- Lift a small drone at one of its rotors, turning anticlockwise seen from above.
- Duty: 0.38 N at 22,300 rpm in hover; 0.7 N and 4.9 mN m at 30,000 rpm.
- Datum: top face of the motor bell, on its axis.
- The bell carries a plain 1.5 mm shaft standing 4.3 mm up, a boss of 3.8 mm diameter and 0.6 mm height, and two coned pins of 1.25 mm diameter, 2.8 mm high, at 3.1 mm radius on opposite sides.
- It turns in a duct bore of 28.2 mm radius. A domed guard hangs 11 mm above the datum at the middle and 7 mm at the blade tips.
- It must go on and come off many times without opening the aircraft; a fork is used to pull it. While it is pressed on, a pin through a 1.9 mm hole in the cup under the motor backs the shaft, which spares the motor's bearings.
- Damp air, -10 to 40 °C, and knocks from grass and furniture.
- 200,000 a year.

Knocks decide the material: PA6 bends where a stiffer plastic would snap, and it moulds in one shot. Three blades reach 26.7 mm, which leaves 1.5 mm to the bore. Their pitch is 41 mm over the outer part, and the chord is widest near 14.5 mm radius. The edges are 0.65 mm thick, because thinner ones may not fill.

The 9 mm hub rests on the bell's boss, so a 0.6 mm gap stays round it for the fork. The two pins enter countersunk 1.4 mm holes and carry the torque, 4.9 / (2 × 3.1) = 0.8 N each. Only a land 1.6 mm long grips the shaft. Its bore is 1.42 mm, held to ±0.035 mm, so it stays tight as the nylon takes up water. The pins enter the countersinks 0.3 mm before the land meets the shaft, so they find their holes before pressing starts. Two pockets from below thin the hub.

The model, in FreeCAD:

```python
"""CCW propeller."""

import math
import FreeCAD as App
import Part
from FreeCAD import Vector

SHAFT_D = 1.5
HUB_D = 9
HUB_H = 4.5
HUB_HOLE_R = 3.1
HUB_HOLE_D = 1.4
HUB_GAP = 0.6
HUB_BORE, HUB_GRIP, HUB_LAND = SHAFT_D + 0.06, SHAFT_D - 0.08, (2.4, 4.0)  # only the land grips, with some 45 N, once the pins have entered
BLADE = [(3.4, 1.9, 3.7, -2.2, 1.3, 1.1), (6, 3.2, 3.9, -3.6, 0.9, 1.0), (10, 5.4, 4.3, -5.6, 0.3, 0.95), (14.5, 6.2, 4.4, -6.2, 0.2, 0.9),
         (20, 4.4, 4.0, -5.2, 0.85, 0.85), (26.5, 2.0, 3.3, -3.0, 2.05, 0.85)]  # 41 mm pitch over the outer quarter
BLADE_EDGE = 0.65  # the least that fills in nylon


def smooth(rows, count):
    """Rows at even steps of their first size, on curves that pass through the given rows and never overshoot them."""
    rates = [[(v - u) / (b[0] - a[0]) for u, v in zip(a, b)] for a, b in zip(rows, rows[1:])]
    slopes = [rates[0], *([2 * p * q / (p + q) if p * q > 0 else 0 for p, q in zip(a, b)] for a, b in zip(rates, rates[1:])), rates[-1]]
    out = []
    for i in range(count):
        s = rows[0][0] + (rows[-1][0] - rows[0][0]) * i / (count - 1)
        k = max(j for j in range(len(rows) - 1) if rows[j][0] <= s)
        h = rows[k + 1][0] - rows[k][0]
        t = (s - rows[k][0]) / h
        out.append([(1 + 2 * t) * (1 - t) ** 2 * a + t * (1 - t) ** 2 * h * p + t * t * (3 - 2 * t) * b + t * t * (t - 1) * h * q
                    for a, b, p, q in zip(rows[k], rows[k + 1], slopes[k], slopes[k + 1])])
    return out


def post(x, y, z0, z1, d0, d1=None):
    """An upright round body, d0 across at z0 and d1 at z1."""
    base = Vector(x, y, z0)
    return Part.makeCone(d0 / 2, d1 / 2, z1 - z0, base) if d1 else Part.makeCylinder(d0 / 2, z1 - z0, base)


def blade_line(row, lift):
    """Leading edge, middle and trailing edge of a blade's section; lift is 1 on its back and -1 on its face."""
    r, y0, z0, y1, z1, thick = row
    steep = math.hypot(1, (z0 - z1) / (y0 - y1))
    middle = Vector(r, (y0 + y1) / 2, (z0 + z1) / 2 + 0.045 * (y0 - y1) + lift * thick * steep / 2)
    return Vector(r, y0, z0 + lift * BLADE_EDGE / 2), middle, Vector(r, y1, z1 + lift * BLADE_EDGE / 2)


def slot(x, z, length, r):
    """Outline of a slot along y, with length between the centres of its round ends."""
    y = length / 2
    return Part.Wire([
        Part.LineSegment(Vector(x + r, -y, z), Vector(x + r, y, z)).toShape(),
        Part.Arc(Vector(x + r, y, z), Vector(x, y + r, z), Vector(x - r, y, z)).toShape(),
        Part.LineSegment(Vector(x - r, y, z), Vector(x - r, -y, z)).toShape(),
        Part.Arc(Vector(x - r, -y, z), Vector(x, -y - r, z), Vector(x + r, -y, z)).toShape(),
    ])


def hub_pockets():
    height = HUB_H - 1.2
    inset = height * math.tan(math.radians(1.5))
    return [Part.makeLoft([slot(x, 0, 3.6 - 1.6, 1.6 / 2), slot(x, height, 3.6 - 1.6, 1.6 / 2 - inset)], True, True)
            for x in (-5.4 / 2, 5.4 / 2)]


sections = []
for row in smooth(BLADE, 12):
    back, face = blade_line(row, 1), blade_line(row, -1)
    sections.append(Part.Wire([Part.Arc(*back).toShape(), Part.LineSegment(back[2], face[2]).toShape(),
                               Part.Arc(*face[::-1]).toShape(), Part.LineSegment(face[0], back[0]).toShape()]))
blade = Part.makeLoft(sections, True, False, False, 8)

propeller = post(0, 0, HUB_GAP, HUB_H, HUB_D + 0.1, HUB_D - 0.1)
for angle in (0, 120, 240):
    propeller = propeller.fuse(blade.rotated(Vector(0, 0, 0), Vector(0, 0, 1), angle))
propeller = propeller.removeSplitter()

profile = [(0, 0), (HUB_BORE / 2 + 0.3, 0), (HUB_BORE / 2 + 0.3, HUB_GAP), (HUB_BORE / 2, HUB_GAP + 0.4), (HUB_BORE / 2, HUB_LAND[0] - 0.2), (HUB_GRIP / 2, HUB_LAND[0]),
           (HUB_GRIP / 2, HUB_LAND[1]), (HUB_BORE / 2, HUB_LAND[1] + 0.1), (HUB_BORE / 2, 6), (0, 6), (0, 0)]
bore = Part.Face(Part.makePolygon([Vector(x, 0, z) for x, z in profile]))
propeller = propeller.cut(bore.revolve(Vector(0, 0, 0), Vector(0, 0, 1), 360))

for way in (-1, 1):  # the bell's drive pins enter these
    propeller = propeller.cut(post(0, way * HUB_HOLE_R, -1, 6, HUB_HOLE_D))
    propeller = propeller.cut(post(0, way * HUB_HOLE_R, HUB_GAP - 0.1, HUB_GAP + 0.6, HUB_HOLE_D + 0.9, HUB_HOLE_D - 0.1))
for pocket in hub_pockets():
    propeller = propeller.cut(pocket)

result = propeller.removeSplitter()
Part.show(result)
```
